- 50,000 a year, for a dial scale.
- The pin hangs a toothed rack from the end of a lever and lets it swing freely. It is also the span adjustment: it must clamp anywhere along a slot and be tightened from one side only.
- Datum: the lever's inner face.
- Lever: 1.5 mm sheet, slot 3.4 mm wide and 8.4 mm long.
- Rack: 0.8 mm sheet with a 5 mm hole, lying against the datum face on the inner side.
- Outer side: a standard M3 lock nut, 4 mm high, turned by a nut driver.
- Load: under 1 N in weighing, about 60 N for an instant when a heavy load is snatched off the pan.
- Indoors, some steam.

The nut can be reached from one side only, so the pin has to hold itself against turning. A 3 mm square neck does that: it measures 3.9 mm over its rounded corners and can't rotate in a 3.4 mm slot. The neck is 0.9 mm long, less than the 1.5 mm sheet, so the nut clamps the lever and not the neck.

The shoulder is 4.8 mm across and overlaps the slot on both sides. It is 1.2 mm long, which leaves the 0.8 mm rack 0.4 mm of end play when the nut is tight. A 7 mm head keeps the rack on.

The M3 end reaches 6.5 mm from the shoulder, 1 mm past the nut. I have it cold-headed in C10C steel with a rolled thread, then nickel plated against steam.

The model, in FreeCAD:

```python
"""Rack pin."""

import FreeCAD as App
import Part
from FreeCAD import Vector

M3 = 3
RACK_PIN_D = 4.8
RACK_PIN_NECK = 0.9
RACK_PIN_L = 6.5
PIN_HEAD_D, PIN_HEAD_H, PIN_EDGE = 7, 1.2, 0.4
RACK_T = 0.8
RACK_PLAY = 0.4

# A shoulder bolt whose square neck can't turn in the lever's slot. Origin under the shoulder
neck = Part.makeBox(M3, M3, RACK_PIN_NECK, Vector(-M3 / 2, -M3 / 2, -RACK_PIN_NECK))
neck = neck.makeFillet(0.4, [e for e in neck.Edges if e.BoundBox.ZLength > RACK_PIN_NECK / 2])
shank = Part.makeCylinder(M3 / 2, RACK_PIN_L, Vector(0, 0, -RACK_PIN_L))

shoulder_h = RACK_T + RACK_PLAY
shoulder = Part.makeCylinder(RACK_PIN_D / 2, shoulder_h)
head = Part.makeCylinder(PIN_HEAD_D / 2, PIN_HEAD_H, Vector(0, 0, shoulder_h))
top_edges = [e for e in head.Edges if e.BoundBox.ZMin > shoulder_h + PIN_HEAD_H / 2]
head = head.makeFillet(PIN_EDGE, top_edges)

pin = shoulder.fuse(head).fuse(neck).fuse(shank).removeSplitter()

result = pin
Part.show(result)
```
